This piece joins gear and propeller in each drive of a toy quadcopter. Datum: underside of the lower bush, z up, mm.
- Two oiled bushes, bore 2.5, at z 0 to 2 and 20.3 to 22.3.
- Below them an acetal gear with a hub from z -3.8 to -0.5, bore 2.49, and a loose washer above it that takes the lift.
- Above them a plastic propeller, its hub starting at z 22.9, its bore 2.44 and ending at z 30.5, with a flat parallel to the screw, 0.87 from the axis, over the last 2.2; held by a 1.2 screw across the axis at z 25.3. It must be driven without slip and find the screw's hole by itself.
- Inserted from below with the gear already on.
- 5,000 rpm in hover; torque up to 6 mN m; lift 0.27 N in hover. Blades will strike furniture.
- 400,000 a year.

Lift pulls the shaft up through the gear, so it needs a shoulder below the hub. Heading wire gives that at this volume with almost no waste: a head 3.5 mm across and 0.8 mm thick. The lift then goes from head to hub to washer to bush.

It is stainless 304, ground to 2.47 mm where it runs, 0.03 mm under the bushes' bore. The gear's seat stays knurled at 2.53 mm, 0.04 mm over its bore, and grips it. The gear still slides down the ground part freely.

The weak place in a blade strike is the 1.3 mm cross hole. There a 2.47 mm shaft keeps a section modulus of about 0.39 mm³ in its weak direction; at 2 mm it would be 0.12.

A flat on the top 2.5 mm drives the propeller and turns its hole in line with the shaft's. The tip is chamfered to enter bushes and hub.

The model, in FreeCAD:

```python
"""Rotor shaft, z up; the underside of the lower bush is at z = 38 here."""

import FreeCAD as App
import Part
from FreeCAD import Vector

GEAR_HUB_Z = 34.2
SHAFT_D, SHAFT_TOP, SHAFT_HEAD = 2.47, 68.5, (3.5, 0.8)
SEAT_D, SEAT_TOP = 2.53, 37.2  # the knurled seat of the gear, which is not ground
FLAT_X, FLAT_Z = 0.85, 66  # the flat that clocks and drives the propeller
HUB_D = 5.6
CROSS_Z = 63.3
CROSS_HOLE = 1.3


def peg(d, root, tip, lead=0.3):
    """A straight peg with a chamfered tip."""
    shoulder = tip - lead
    body = Part.makeCylinder(d / 2, shoulder - root, Vector(0, 0, root))
    end = Part.makeCone(d / 2, d / 2 - lead, lead, Vector(0, 0, shoulder))
    return body.fuse(end)


head_z = GEAR_HUB_Z - SHAFT_HEAD[1]
head = Part.makeCylinder(SHAFT_HEAD[0] / 2, SHAFT_HEAD[1], Vector(0, 0, head_z))
head = head.makeFillet(0.3, [e for e in head.Edges if e.CenterOfMass.z < head_z + 0.01])
seat = Part.makeCylinder(SEAT_D / 2, SEAT_TOP - GEAR_HUB_Z, Vector(0, 0, GEAR_HUB_Z))
shaft = head.multiFuse([seat, peg(SHAFT_D, SEAT_TOP, SHAFT_TOP)]).removeSplitter()

flat = Part.makeBox(2, SHAFT_D, SHAFT_TOP - FLAT_Z, Vector(FLAT_X, -SHAFT_D / 2, FLAT_Z))
cross_hole = Part.makeCylinder(
    CROSS_HOLE / 2, HUB_D, Vector(0, -HUB_D / 2, CROSS_Z), Vector(0, 1, 0)
)
shaft = shaft.cut(flat).cut(cross_hole)

result = shaft
Part.show(result)
```
